A solid 230 mm tyre is held between two half rims, and this is the half on the crawler's side. Measured from the tyre's middle plane, where the halves meet, the tyre has a bead 52 mm wide with a 99.5 mm bore, and recesses of 126 mm diameter beside it. The wheel's carrier has a 42 mm spigot and an 82 mm flange whose face lies 5 mm inboard of that plane, with four M6 threads on a 70 mm circle; the screws come through from the outer half. The wheel bears 140 N plus knocks, and transmits 24 N m at peak without letting the tyre creep. It works in sewage and grit. The crawlers use 800 a year.

Friction on wet rubber is not to be trusted with 24 N m, so this half grips the tyre by form. Its seat has 24 ribs 106 mm across, which bite about 3 mm into the bead's bore. The flutes between them go down to 102 mm. A 5 mm long taper leads the ribs into the rubber. The flange stands 23 mm from the middle plane, so two such halves squeeze the 52 mm bead to 46 mm when the screws draw them together.

I turn the rim from a 6061-T6 billet, then mill the flutes, drill four 6.6 mm holes and anodise it black. The 42 mm bore centres it on the spigot, and a 5 mm web fills the space to the carrier's flange. The rest is hollowed to 96 mm, which saves mass and clears the 82 mm flange.

The model, in build123d:

```python
"""Inner rim."""

import math
from build123d import *

CLEAR = {2: 2.4, 2.5: 2.9, 3: 3.4, 4: 4.5, 5: 5.5, 6: 6.6}  # ISO 273 clearance holes
LEAD = 0.5  # lead-in of bores and shaft ends
TYRE_BEAD = 99.5
TYRE_BEAD_W = 52
RIM_D, RIM_BEAD, RIM_HALF, RIM_WELL, RIM_LIP = 125, 102, 32, 96, 110
RIM_SQUEEZE, RIM_RIB_D, RIM_RIBS, RIM_FLUTE, RIM_LEAD = 3, 106, 24, 12, 5  # each flange squeezes the tyre's bead, and ribs bite into its bore
RIM_SEAT = TYRE_BEAD_W / 2 - RIM_SQUEEZE
RIM_BORE = 42
RIM_HUB = 50
RIM_HUB_HIGH = 18
RIM_WEB = 5
RIM_PCD = 70


def at_z(z):
    return Plane.XY.offset(z)


def ring(pcd, count, start=45):
    return [(pcd / 2 * math.cos(a), pcd / 2 * math.sin(a)) for a in (math.radians(start + 360 * k / count) for k in range(count))]


def disc(d, spots=((0, 0),)):
    with BuildSketch() as sketch:
        with Locations(*spots):
            Circle(d / 2)
    return sketch.sketch


def pad(plane, sketch, depth, mode=Mode.ADD):
    """Extrudes a sketch along the plane's normal."""
    extrude(plane * sketch, abs(depth), dir=plane.z_dir * math.copysign(1, depth), mode=mode)


def cut(plane, sketch, depth):
    pad(plane, sketch, depth, Mode.SUBTRACT)


def drill(plane, spots, d, depth):
    cut(plane, disc(d, spots), depth)


def turn(sketch, mode=Mode.ADD):
    revolve(Plane.XZ * sketch, Axis.Z, mode=mode)


def rim_section(dished):
    """Half of a split rim, from the tyre's middle plane; only the outer half is dished."""
    bore, ribs, r, flange = RIM_BORE / 2, RIM_RIB_D / 2, RIM_D / 2, RIM_SEAT
    with BuildSketch() as sketch:
        with BuildLine():
            Polyline((bore, RIM_WEB), (bore, LEAD), (bore + LEAD, 0), (TYRE_BEAD / 2 - LEAD, 0), (ribs, RIM_LEAD), (ribs, flange), (r - 1, flange), (r, flange + 1), (r, RIM_HALF - 1), (r - 1, RIM_HALF), (RIM_LIP / 2, RIM_HALF))
            if dished:
                ThreePointArc((RIM_LIP / 2, RIM_HALF), (40, RIM_HALF - 4), (RIM_HUB / 2, RIM_HUB_HIGH))
                Polyline((RIM_HUB / 2, RIM_HUB_HIGH), (bore, RIM_HUB_HIGH), (bore, RIM_WEB))
            else:
                Polyline((RIM_LIP / 2, RIM_HALF), (RIM_WELL / 2, flange), (RIM_WELL / 2, RIM_WEB), (bore, RIM_WEB))
        make_face()
    return sketch.sketch


def rim_flutes():
    """Between the ribs that drive the tyre; they reach down to RIM_BEAD across."""
    return disc(RIM_FLUTE, ring(RIM_BEAD + RIM_FLUTE, RIM_RIBS, 0))


with BuildPart() as part:
    turn(rim_section(False))
    cut(at_z(0), rim_flutes(), RIM_SEAT)
    drill(at_z(0), ring(RIM_PCD, 4, -22.5), CLEAR[6], RIM_WEB)

result = part.part
```
